For a delivery robot that works 12 hours a day on pavements and kerbs, design a tyre that can't go flat. It sits on a wheel seat 150 mm in diameter and 40 mm wide, between flanges of 158 mm, and the seat has six half-round grooves across it, 10 mm wide at full circle and 4 mm deep. The axle is 127 mm above the ground, and the wheel's arm stands 36 mm inboard of the tyre's mid-plane. It carries 253 N, twice that when two wheels bear the robot, and passes 20 Nm at −10 to 40 °C, wet or dry. Yearly need: 4,000.

Without air, the rubber itself has to give. Natural rubber is springy and stays soft in the cold, and compression moulding suits a thick ring at this number.

Two rings of 40 holes run through the tyre from side to side, 8.5 mm wide at a radius of 106 mm and 7 mm at 92 mm. They are staggered, so the rubber between them bends under load where a solid ring would only squash. Pins in the mould form them.

The bore is moulded at 144 mm and stretches 4 % onto the seat, which holds the tyre down. Grip alone isn't trusted with the torque: six ribs fill the wheel's grooves, and 20 Nm puts about 0.3 MPa on their sides.

As moulded, the crowned tread reaches 127 mm from the axle, with four grooves round it and short slanting cuts in the middle for wet paving. Rubber keeps its volume, so the stretch onto the seat lifts the tread by about (75² − 72²) / (2 × 127) = 1.7 mm, before the robot's weight presses it down. At 57 mm wide the tyre clears the arm by 7.5 mm.

The model, in CadQuery:

```python
"""Tyre."""

import math
import cadquery as cq

WHEEL_R, TYRE_W = 127, 59
LIP_R = 79
SEAT_HALF = 20
TYRE_HOLES, TYRE_RINGS, GROOVES = 40, ((106, 8.5), (92, 7)), (-16, -8, 8, 16)
TYRE_BORE_R = 72  # as moulded; it is stretched 4 % on the rim
LUGS, LUG_D, LUG_DEEP = 6, 10, 4  # the tyre's ribs lie in grooves of the rim: 0.3 MPa at 20 Nm


def polar(r, angle, about=(0, 0)):
    return about[0] + r * math.cos(math.radians(angle)), about[1] + r * math.sin(math.radians(angle))


FLANK_R, TREAD_R, TREAD_HALF = 87.5, 111, TYRE_W / 2 - 1


def lug_places(seat_r):
    return [polar(seat_r - LUG_DEEP + LUG_D / 2, (k + 0.5) * 360 / LUGS) for k in range(LUGS)]


def tyre_carcass():
    bead = [(LIP_R + 0.3, 23.5), (LIP_R + 0.3, SEAT_HALF), (TYRE_BORE_R, SEAT_HALF)]
    body = (
        cq.Workplane("XZ")
        .polyline(bead + [(r, -z) for r, z in reversed(bead)])
        .radiusArc((FLANK_R, -TREAD_HALF), -12)
        .lineTo(TREAD_R, -TREAD_HALF)
        .threePointArc((WHEEL_R, 0), (TREAD_R, TREAD_HALF))
        .lineTo(FLANK_R, TREAD_HALF)
        .radiusArc(bead[0], -12)
        .close()
        .revolve(360, (0, 0), (0, 1))
    )
    for z in GROOVES:
        r = WHEEL_R - z * z / 64
        groove = (
            cq.Workplane("XZ")
            .polyline([(r - 2.5, z - 0.5), (r + 2.5, z - 2.3), (r + 2.5, z + 2.3), (r - 2.5, z + 0.5)])
            .close()
            .revolve(360, (0, 0), (0, 1))
        )
        body = body.cut(groove)
    body = body.rotate((0, 0, 0), (0, 0, 1), 180 / LUGS)  # the seam lies under a lug
    # slanting sipes in the middle rib
    sipe = cq.Workplane("XY").box(3.6, 2.2, 17).rotate((0, 0, 0), (1, 0, 0), 25).val()
    sipes = cq.Workplane("XY").polarArray(WHEEL_R, 3, 360, 60).eachpoint(lambda loc: sipe.moved(loc))
    return body.cut(sipes)


def make_tyre():
    lugs = cq.Workplane("XY").pushPoints(lug_places(TYRE_BORE_R)).cylinder(2 * SEAT_HALF, LUG_D / 2)
    tyre = tyre_carcass().union(lugs)
    for k, (r, d) in enumerate(TYRE_RINGS):
        holes = (
            cq.Workplane("XY", origin=(0, 0, -TYRE_W))
            .polarArray(r, k * 180 / TYRE_HOLES, 360, TYRE_HOLES)
            .circle(d / 2)
            .extrude(2 * TYRE_W)
        )
        tyre = tyre.cut(holes)
    return tyre


result = make_tyre()
```
